Robot cables come up through a cabinet's deck and run to the arm's foot. A hood hides and guards them; this part is its roof and front. Datum: arm axis and deck surface; x toward the arm, z up.

- Two flat 2 mm side walls, 176 apart over their outsides, are welded to its edges.
- Cables, up to 20 mm thick, rise at x −348 and bend toward the foot's connector, which ends at x −297 and 54 high. An air hose runs at z 65.
- The foot's body begins at x −111 at the hood's height; the ring and the shoulder above it widen to x −118. The hood must lift off without touching them.
- A switch plate ends at x −586.
- The upper arm's lower end sweeps over the hood above z 240.
- A hand may lean on it with 200 N.
- Wiped weekly; seen by everyone.
- 20 a year.

Roof and front are two flat faces, so one sheet with one bend makes both and leaves no seam between them. It is DC01 steel, laser-cut, bent and later painted with the hood.

The width is 172 mm, to fit between the side walls. The roof's upper face is at z 125, 115 mm below the upper arm's sweep; a hand needs 100 mm so as not to be crushed. It runs from x −124, 13 mm clear of the foot and, as the hood is lifted, 6 mm clear of the ring and the shoulder, to x −402. That is 54 mm past the rising cables, so their bend has the full height. From there the front slopes down at 51° to x −502, well behind the switch plate. Its lower edge stops 0.3 mm above the deck, so it doesn't scrape the surface.

Thickness is 2 mm. Taken as a strip across the side walls, 200 N in the middle gives about 75 MPa; a 1 mm sheet would see 300 MPa and stay dented. The inside bend radius is 2 mm.

The roof's rear edge stays free, and a wiping hand meets both its corners, and the outer corner of the front's lower edge too. Left square from the laser, they could cut, so all three are broken by 0.3 mm before the sheet is bent.

The model, in CadQuery:

```python
"""Hood top."""

import math
import cadquery as cq

SHEET = 2
EDGE_BREAK = 0.3  # on the cut edges that a hand meets
HOOD_FRONT, HOOD_REAR, HOOD_WIDTH, HOOD_HEIGHT, HOOD_SLOPE, HOOD_RAKE = -503, -118, 176, 125, 51, 6

slope = math.radians(HOOD_SLOPE)
HOOD_BROW = HOOD_FRONT + HOOD_HEIGHT / math.tan(slope)

rear = HOOD_REAR - HOOD_RAKE
toe = (HOOD_FRONT + SHEET * math.cos(slope), SHEET * math.sin(slope))
inner_toe = (toe[0] + SHEET * math.sin(slope), toe[1] - SHEET * math.cos(slope))
brow = (HOOD_BROW, HOOD_HEIGHT)
inner_brow = (HOOD_BROW + SHEET * math.tan(slope / 2), HOOD_HEIGHT - SHEET)

top = (
    cq.Workplane("XZ")
    .polyline([(rear, HOOD_HEIGHT), brow, toe, inner_toe, inner_brow, (rear, HOOD_HEIGHT - SHEET)])
    .close()
    .extrude(HOOD_WIDTH / 2 - SHEET, both=True)
)
top = top.edges("|Y").edges(cq.selectors.NearestToPointSelector((inner_brow[0], 0, inner_brow[1]))).fillet(SHEET)
top = top.edges("|Y").edges(cq.selectors.NearestToPointSelector((brow[0], 0, brow[1]))).fillet(2 * SHEET)
# the front's lower edge, outside only, and the roof's rear edge
top = top.edges("|Y").edges("<X or >X").chamfer(EDGE_BREAK)

result = top
```
